- Takes 3.5 W from the back of an LED board and gives it to the air and walls inside a vented plastic lamp head.
- Datum: the board's centre.
- LED board: taped to the plate's upper face. Its outline has corners at (±10.95, ±12.2), (±16.45, ±17.7), (±29.05, ±17.7) and (±34.7, ±12.05); stay within it.
- Two locating pegs, 1.6 mm thick, pass through at (-23, 14) and (23, -14).
- Three 1.3 mm leads reach the board's back at x 31.5, y -4.2, 0 and 4.2. They come from below and must not be chafed.
- Four ribs support it from below at (±19, ±14.5), and the stack above clamps it.
- The tape is thin, so nothing may pierce it. Volume: 50,000 a year.

Ten small heat sources have to become one warm surface. Aluminium 5052 spreads the heat well and blanks cleanly from strip. I use 0.91 mm and fill the board's outline except where the leads come up, so the LEDs have metal behind them.

Inside the head much of the heat must leave by radiation, and bare aluminium radiates poorly. Black anodising cures that.

Even so, the plate can't shed 3.5 W at a safe temperature. Only its underside is open, about 20 cm², and radiation and still air together take roughly 13 W/m²K from it: 3.5 / (0.0020 x 13) = 135 K above the air and walls inside the head, far more than the LEDs and their board bear. For a rise of 50 K the plate may take only 0.0020 x 13 x 50 = 1.3 W.

Folding the plate doesn't cure this. The head's floor lies 5.9 mm below it, which leaves room for a skirt 5 mm deep. All round the edge, with both faces counted, that adds about 20 cm² and still gives 3.5 / (0.0040 x 13) = 67 K, and it would cover the head's side vents. Fins set close together would mostly warm each other.

So 3.5 W doesn't fit this head, and the lead engineer has to choose before the plate is ordered: run the LEDs at about a third of their current, for about a third of the light, or give up the plastic head for one that leads the heat outside through metal. I advise the lower current. The plate then takes about 1.2 W and runs 1.2 / (0.0020 x 13) = 46 K above the head's inside, with no change to its shape.

A bight 12.4 mm wide runs in from one end to x 28.5. The outer leads reach y 4.85, which leaves them 1.35 mm at each side. Two 2 mm holes clear the pegs by 0.2 mm all round. No fixing holes are needed, as the stack clamps the plate.

Corners are rounded to 1 mm, and the blank is tumbled before anodising so that no burr cuts the tape.

The part in FreeCAD (millimetres):

```python
"""Heat plate. Black, so that it radiates to the shell."""

import FreeCAD as App
import Part
from FreeCAD import Vector

PLAY = 0.2
FLANK_Y = 20
WAIST_OUT = 15.5
WAIST_IN = 10
WAIST_Y = 14.5
NOTCH_X = 37
PLATE_T = 0.91
PEGS = [(-23, 14), (23, -14)]
PEG_HOLE = 2
LEAD_X = 31.5
LEAD_PITCH = 4.2


def fourfold(quarter):
    """A whole outline from its corners in the first quadrant, given clockwise."""
    half = quarter + [(x, -y) for x, y in reversed(quarter)]
    return half + [(-x, -y) for x, y in half]


WAIST = [(WAIST_IN, WAIST_Y), (WAIST_OUT, FLANK_Y)]
OUTLINE = fourfold([*WAIST, (NOTCH_X - 7, FLANK_Y), (NOTCH_X, FLANK_Y - 7)])

# The LED board's outline
board = Part.makePolygon([Vector(x, y, 0) for x, y in OUTLINE + OUTLINE[:1]])
plate = (
    Part.Face(board)
    .makeOffset2D(-(2.1 + PLAY), join=2)
    .extrude(Vector(0, 0, PLATE_T))
)

# with a bight for the leads
bight = Part.makeBox(
    NOTCH_X - (LEAD_X - 3),
    2 * (LEAD_PITCH + 2),
    PLATE_T,
    Vector(LEAD_X - 3, -(LEAD_PITCH + 2), 0),
)
plate = plate.cut(bight)
upright = [e for e in plate.Edges if e.BoundBox.ZLength > PLATE_T / 2]
plate = plate.makeFillet(1, upright)

holes = [Part.makeCylinder(PEG_HOLE / 2, PLATE_T, Vector(x, y, 0)) for x, y in PEGS]
result = plate.cut(holes)
Part.show(result)
```
